Each jaw of a robot claw is a cage of stacked fingers. The outer ones carry the pivots; this one fills the space between them so that small objects can't fall through. Datum: the jaw's pivot axis, x to the tip, y outward, in mm.

- Held by two M3 standoffs, 4.7 across flats, at (49, 16.2) and (61.5, 18).
- The outer fingers grip along an arc of radius 37.9 about (57.7, -25.7) and end in a tip at x = 88, y = 0. This edge must line up with theirs.
- A servo and its lead fill the space within 21 of the pivot.
- Worst load: 23 N across the tip, at servo stall.
- It grips smooth blocks and balls, and children touch it.
- 8,000 a year; money for dies is not available. Light weight counts.

A flat blade on two screws is all this needs. I cut it by laser from 1.9 mm 6061-T6, tumble it so the edges don't cut, and anodise it.

The gripping edge follows the given arc. Twelve scallops, 1.4 mm deep at a pitch of 4.9 mm, give corners and small round things a place to sit. Their crests are rounded to 0.6 mm.

The blade has a claw at both ends. The rear one reaches back to x = 25, which closes the cage behind an object and still clears the servo's space by about 4 mm.

The tip carries 23 N. The worst section is at a scallop 14.4 mm behind it, where the blade is 4.5 mm deep: 6 × 23 × 14.4 / (1.9 × 4.5²) = 52 MPa, far below yield. The blade deepens from there towards the two 3.2 mm screw holes.

The model, in FreeCAD:

```python
"""Inner finger."""

import math

import FreeCAD as App
import Part
from FreeCAD import Vector

SHEET = 1.9  # the stock gauge for 2 mm sheet
CORNER_R = 2
M3_CLEAR = 3.2
FINGER_L = 88
CLAW = [(85, 0), (FINGER_L + 0.3, 0), (86.5, 7.3), (63, 22.5)]  # tip, its outer corner and the knee
INNER_BACK = [(46.5, 20), (26, 6.3), (25, -1.2), (32, -1.2)]
BOW_CENTRE, BOW_R = Vector(57.7, -25.7, 0), 37.9  # the gripping edge
SCALLOPS, SCALLOP_R, SCALLOP_DEPTH, SCALLOP_FROM, SCALLOP_SPAN = 12, 2, 1.4, 51.5, 81
CREST_ROUND, TIP_ROUND = 0.6, 1
STANDOFF_AT = [(49, 16.2), (61.5, 18)]


def corners_at(solid, points, within=0.01):
    """The upright edges that stand on the given points."""
    middles = [Vector(x, y, SHEET / 2) for x, y in points]
    return [e for e in solid.Edges if any((e.CenterOfMass - m).Length < within for m in middles)]


def from_bow(r, angle):
    """The point at a radius and an angle in degrees about the bow's centre."""
    a = math.radians(angle)
    return BOW_CENTRE + Vector(r * math.cos(a), r * math.sin(a), 0)


def arc(start, middle, end):
    return Part.Arc(start, middle, end).toShape()


def crest(start, centre, end):
    """The rounding of a crest, between its two tangent points."""
    towards = (start - centre) + (end - centre)
    return arc(start, centre + towards * (CREST_ROUND / towards.Length), end)


def blade_outline(back):
    """A finger's blade: the claw, the given back, and the bowed edge with its scallops."""
    round_r = BOW_R + CREST_ROUND  # the crest roundings are centred on this radius
    scallop_r = BOW_R + SCALLOP_DEPTH - SCALLOP_R
    tip_y, heel_y = CLAW[0][1], back[-1][1]
    tip_angle = math.degrees(math.asin((tip_y + CREST_ROUND - BOW_CENTRE.y) / round_r))
    heel_angle = 180 - math.degrees(math.asin((heel_y + CREST_ROUND - BOW_CENTRE.y) / round_r))

    # angle from a scallop's middle to the centres of its crest roundings
    half = math.degrees(math.acos(
        (round_r**2 + scallop_r**2 - (SCALLOP_R + CREST_ROUND)**2) / (2 * round_r * scallop_r)))

    centre = from_bow(round_r, tip_angle)
    first = Vector(centre.x, tip_y, 0)
    edges = [crest(first, centre, from_bow(BOW_R, tip_angle))]
    angle = tip_angle
    for i in range(SCALLOPS):
        middle = SCALLOP_FROM + i * SCALLOP_SPAN / (SCALLOPS - 1)
        before, after = middle - half, middle + half
        scallop = from_bow(scallop_r, middle)
        c1, c2 = from_bow(round_r, before), from_bow(round_r, after)
        p1 = scallop + (c1 - scallop) * (SCALLOP_R / (SCALLOP_R + CREST_ROUND))
        p2 = scallop + (c2 - scallop) * (SCALLOP_R / (SCALLOP_R + CREST_ROUND))
        edges += [
            arc(from_bow(BOW_R, angle), from_bow(BOW_R, (angle + before) / 2), from_bow(BOW_R, before)),
            crest(from_bow(BOW_R, before), c1, p1),
            arc(p1, from_bow(BOW_R + SCALLOP_DEPTH, middle), p2),
            crest(p2, c2, from_bow(BOW_R, after)),
        ]
        angle = after
    centre = from_bow(round_r, heel_angle)
    last = Vector(centre.x, heel_y, 0)
    edges += [
        arc(from_bow(BOW_R, angle), from_bow(BOW_R, (angle + heel_angle) / 2), from_bow(BOW_R, heel_angle)),
        crest(from_bow(BOW_R, heel_angle), centre, last),
    ]

    outside = [Vector(x, y, 0) for x, y in reversed([*CLAW[1:], *back[:-1]])]
    edges += Part.makePolygon([last, *outside, first]).Edges
    return Part.Face(Part.Wire(edges))


outline = blade_outline(INNER_BACK)
finger = outline.extrude(Vector(0, 0, SHEET))
finger = finger.makeFillet(TIP_ROUND, corners_at(finger, [CLAW[1], INNER_BACK[2]]))
finger = finger.makeFillet(CORNER_R, corners_at(finger, [*CLAW[2:], *INNER_BACK[:2]]))
for x, y in STANDOFF_AT:
    finger = finger.cut(Part.makeCylinder(M3_CLEAR / 2, SHEET + 2, Vector(x, y, -1)))

result = finger
Part.show(result)
```
